- Closes a round service port in the front wall of an optical housing, against dust and stray light.
- The port is 14 mm in diameter; its centre is the datum.
- The wall has four M2 threads, 12 mm to either side and 8 mm above and below the centre. It is 8 mm thick.
- The flat face around it reaches about 25 mm to each side and down, and 30 mm up.
- No pressure and no load but its screws. It comes off now and then for service.
- Clean dome air, 0 to 20 °C.
- Quantity: 12 a year.

With no load to carry, the cover only has to lie flat and overlap the port. A 2 mm sheet of 6061-T6 does that and stays flat under four small screws. It is laser-cut in one pass, tumbled to take off the edge, and anodised.

At 32 × 24 mm it overlaps the port by 5 mm above and below and by 9 mm at the sides. That flat overlap keeps out light without a gasket. Each screw centre lies 4 mm from the nearest edges, which leaves 2.8 mm of metal outside its 2.4 mm hole. An M2 × 6 screw passes through the sheet and still has 4 mm of thread in the wall. The corners are rounded to 3 mm, so they don't catch gloves or leads.

The model, in build123d:

```python
"""Front cover."""

from build123d import *

UP = (0, 0, 1)
DOWN = (0, 0, -1)
HANG = (Align.CENTER, Align.CENTER, Align.MAX)
CLEAR = {2: 2.4, 3: 3.4, 4: 4.5, 5: 5.5, 6: 6.6, 8: 9, 10: 11, 12: 13.5}


def grid(x, y, z=0, centre=(0, 0)):
    return [(centre[0] + i * x, centre[1] + j * y, z) for i in (-1, 1) for j in (-1, 1)]


FRONT_COVER_SCREWS = grid(12, 8)


def seats(points, out=UP, lift=0):
    """A place at each point, with its z along the face's outward normal."""
    return [Plane(Vector(p) + Vector(out) * lift, z_dir=out).location for p in points]


def bore(points, out, d, depth):
    with Locations(*seats(points, out)):
        Cylinder(d / 2, depth, align=HANG, mode=Mode.SUBTRACT)


def plate(length, width, thick, radius, centre=(0, 0), z=0, mode=Mode.ADD):
    with BuildSketch(Plane.XY.offset(z)) as sketch:
        with Locations(centre):
            RectangleRounded(length, width, radius)
    extrude(sketch.sketch, thick, mode=mode)


length = 32
width = 24
screws = FRONT_COVER_SCREWS

with BuildPart() as part:
    plate(length, width, 2, 3)
    bore(screws, DOWN, CLEAR[2], 2)

result = part.part
```
